The saddle is the top of a wheel-changing jack, where the car's sill rests. Its datum is the line through its two pins.

- It takes a folded sill seam up to 6 mm thick, running parallel to the pins, and must stop it sliding off.
- Pins: 15 mm either side of centre, 10 mm thick at one end and 8 mm at the other.
- Two arms, 33 mm wide outside, hang from the pins and swing from 7 to 59 degrees below horizontal.
- Room: 43 mm above the pins and 27 mm below them, with the jack folded.
- The car puts up to 8 kN on it. Either arm can push on its pin with 12.4 kN.
- Make 200,000 a year, for wet roadsides and damp storage.

A U of 3 mm S355, open downward, gives the seam a seat and each pin two walls. It is blanked, pressed, trimmed and pierced, then painted once the pins are riveted in, as paint would close the holes.

The top is a wave: two ridges 25 mm apart with a groove about 6 mm deep between them. The groove's 5 mm radius takes the 6 mm seam, and its slopes guide the seam in and keep it from sliding off. The ridges stand 29.6 mm above the pins, well within the 43 mm allowed.

The walls end in round cheeks of 17 mm radius about the pins, 64 mm long over both. They are 33.6 mm apart inside, so the arms have 0.3 mm each side. Holes of 10.1 and 8.1 mm are pierced after forming to keep them in line. The smaller hole carries 6.2 kN / (8 x 3 mm) = 258 MPa, below the steel's 355.

The part in CadQuery (millimetres):

```python
"""Saddle."""

from math import cos, radians, tan
import cadquery as cq

PIVOT_X = 15
RIVET_PLAY = 0.1
GAP = 0.3
SADDLE_T = 3
BRACKET_R = 6.5
UPPER_W = 33  # of the arms, over their walls
SADDLE_W = UPPER_W + 2 * (GAP + SADDLE_T)
CHEEK_R, NECK_R = 17, 2
RIDGE_X, RIDGE_Z, RIDGE_R, GROOVE_R = 12.5, 31.5, 7.5, 5
SADDLE_TOP, SADDLE_NECK, SADDLE_SLOPE = 45, 40, 37
OVERRUN = 15  # the untrimmed form reaches so far below the cheeks
RIVET_D = 10
TAIL_D = 8


def bracket_holes(width, z):
    """Holes for the pins: the thick end passes the wall at -Y, the thin end the one at +Y."""
    pivots = [(-PIVOT_X, z), (PIVOT_X, z)]
    shank, tail = (
        cq.Workplane("XZ").pushPoints(pivots).circle((d + RIVET_PLAY) / 2).extrude(way * width)
        for d, way in ((RIVET_D, 1), (TAIL_D, -1))
    )
    return shank.union(tail)


def saddle_top(x):
    """Height of the slopes that fall from a ridge."""
    return RIDGE_Z - abs(abs(x) - RIDGE_X) * tan(radians(SADDLE_SLOPE))


def saddle_form(inset):
    """The saddle's outside as a solid, or with an inset of one thickness its inside."""
    drop, low = inset / cos(radians(SADDLE_SLOPE)), -CHEEK_R - OVERRUN
    side = PIVOT_X + CHEEK_R + 8
    half_width = SADDLE_W / 2 - inset
    wave = [(x, saddle_top(x) - drop) for x in (side, RIDGE_X, 0, -RIDGE_X, -side)]
    return (
        cq.Workplane("XZ", origin=(0, half_width, 0))
        .polyline([(-side, low), (side, low), *wave])
        .close()
        .extrude(2 * half_width)
        .edges("|Y")
        .edges(">Z")
        .fillet(RIDGE_R - inset)
        .edges("|Y")
        .edges(cq.selectors.NearestToPointSelector((0, 0, saddle_top(0) - drop)))
        .fillet(GROOVE_R + inset)
        .edges()
        .filter(lambda e: abs(e.Center().y) > 1 and abs(e.Center().x) < side - 1 and e.Center().z > 0)
        .fillet(BRACKET_R - inset)
    )


outside, inside, holes = saddle_form(0), saddle_form(SADDLE_T), bracket_holes(SADDLE_W, 0)

neck, lip = SADDLE_NECK / 2, SADDLE_TOP / 2
under_lip = saddle_top(lip) - (lip - neck) / tan(radians(SADDLE_SLOPE))
half = [(neck, 0), (neck, under_lip), (lip + 1, saddle_top(lip) + 1 / tan(radians(SADDLE_SLOPE))), (lip + 1, RIDGE_Z)]
upper = (
    cq.Workplane("XZ", origin=(0, SADDLE_W, 0))
    .polyline([*half, *[(-x, z) for x, z in half[::-1]]])
    .close()
    .extrude(2 * SADDLE_W)
)
side = (
    cq.Workplane("XZ", origin=(0, SADDLE_W, 0))
    .slot2D(2 * PIVOT_X + 2 * CHEEK_R, 2 * CHEEK_R)
    .extrude(2 * SADDLE_W)
    .union(upper)
    .edges("|Y")
    .edges(cq.selectors.BoxSelector((-neck - 1, -1, CHEEK_R - 2), (neck + 1, 1, CHEEK_R + 1)))
    .fillet(NECK_R)
)

result = outside.cut(inside).intersect(side).cut(holes)
```
